A small dish antenna stands on a post outside a satellite's cylindrical collar. The collar wall is too thin to take the post directly. Design the part between them.

Heights count along the collar's axis from the telescope's aperture; azimuth 0 is the post's.

- Collar: 830 mm outside diameter, 5 mm aluminium wall, with two M8 threads through it at height 700 mm, 21° to either side of the post.
- Post: 40 mm diameter, aluminium. Its axis meets the part at height 830 mm and leans 40° from the radial direction, toward the aperture.
- Rings stand out from the collar below height 612 mm and above 885 mm.
- Dish, feed and post weigh 0.9 kg. At 15 g during launch they put up to 16 N m on the post's foot.
- Vacuum and sunlight afterwards; no service.
- One a year.

The 16 N m must spread into a 5 mm wall. A 6 mm plate of 5052-H32, rolled to the collar's 415 mm radius and welded on, brings the wall under the post to 11 mm. The alloy welds well to both neighbours.

Cut at 40°, the post's foot is 40/cos 40° = 52 mm high, from 804 to 856 mm. The plate runs from 620 to 875 mm, which leaves 19 mm above the foot for the weld and 8 and 10 mm to the rings. It spans 60° of the collar, more than the load needs.

Two 9 mm holes at ±21°, height 700 mm, take M8 screws that hold the plate against the collar during welding. The weld then carries the load, so two are enough. The cut edges are broken by 0.3 mm before painting.

For one piece a year, cutting and rolling need no tooling.

The model, in build123d:

```python
"""Dish pad."""

from math import acos, cos, radians, sin, tan
from build123d import *

EDGE_BREAK = 0.3
CLEAR = {3: 3.4, 4: 4.5, 5: 5.5, 6: 6.6, 8: 9, 16: 17.5}
PLATE_T, RAIL_END = 6, 30
RAILS = {"Band rail long": (5660, 6400), "Band rail short": (6135, 6400), "Radiator rail high": (5150, 5490), "Radiator rail middle": (4920, 5440),
         "Radiator rail low": (4660, 5070), "Screen rail": (800, 1400)}  # from z to z
COLLAR_R = 415
DISH_PAD = (-30, 30, 620, 875)
DISH_SCREWS = [(a, 700) for a in (-21, 21)]


def sind(a):
    return sin(radians(a))


def cosd(a):
    return cos(radians(a))


def polar(r, azimuth):
    return r * sind(azimuth), -r * cosd(azimuth)


def rounded(points, closed=True):
    """Edges through corners (x, y), (x, y, radius) or (x, y, -chamfer)."""
    spots, runs = [Vector(p[0], p[1]) for p in points], []
    for k, (p, at) in enumerate(zip(points, spots)):
        if len(p) < 3 or not p[2]:
            runs.append((at, at, None))
            continue
        back, on = (spots[k - 1] - at).normalized(), (spots[(k + 1) % len(spots)] - at).normalized()
        half = acos(back.dot(on)) / 2
        cut = p[2] / tan(half) if p[2] > 0 else -p[2]
        a, b = at + back * cut, at + on * cut
        runs.append((a, b, Edge.make_three_point_arc(a, at + (back + on).normalized() * (p[2] / sin(half) - p[2]), b) if p[2] > 0 else Edge.make_line(a, b)))
    edges = []
    for k, (_, b, corner) in enumerate(runs):
        edges += [corner] if corner else []
        a = runs[(k + 1) % len(runs)][0]
        if (closed or k < len(runs) - 1) and (a - b).length > 1e-6:
            edges.append(Edge.make_line(b, a))
    return edges


def outline(points, plane=Plane.XZ):
    with BuildSketch(plane) as sketch:
        add(Face(Wire(rounded(points))))
    return sketch.sketch


def holes(d, spots, along, depth):
    with Locations(*[Plane(at, z_dir=along) for at in spots]):
        Cylinder(d / 2, depth, align=(Align.CENTER, Align.CENTER, Align.MIN), mode=Mode.SUBTRACT)


def rims(plate, panels=1):
    """The cut edges on both broad sides of a plate; panels counts its flats and bends."""
    edges = [edge for face in plate.faces().sort_by(SortBy.AREA)[-2 * panels:] for edge in face.edges()]
    return [edge for edge in edges if edges.count(edge) == 1]


def rail_screws(rails):
    return [(a, z) for a, name in rails.items() for z in (RAILS[name][0] + RAIL_END, RAILS[name][1] - RAIL_END)]


def curved_plate(r, fields, rails=None, t=PLATE_T, dressed=True):
    with BuildPart() as part:
        for a0, a1, z0, z1 in fields:
            side = Plane((0, 0, 0), x_dir=(*polar(1, a0), 0), z_dir=(*polar(1, a0 - 90), 0))
            revolve(outline([(r - t, z0), (r, z0), (r, z1), (r - t, z1)], side), Axis.Z, a1 - a0)
        if dressed:
            chamfer(rims(part), EDGE_BREAK)
        for a, z in rail_screws(rails or {}):
            holes(CLEAR[6], [(*polar(r + 1, a), z)], (*polar(-1, a), 0), PLATE_T + 2)
    return part.part


with BuildPart() as part:
    add(curved_plate(COLLAR_R + PLATE_T, [DISH_PAD]))
    for a, z in DISH_SCREWS:
        holes(CLEAR[8], [(*polar(COLLAR_R - 1, a), z)], (*polar(1, a), 0), PLATE_T + 2)

result = part.part
```
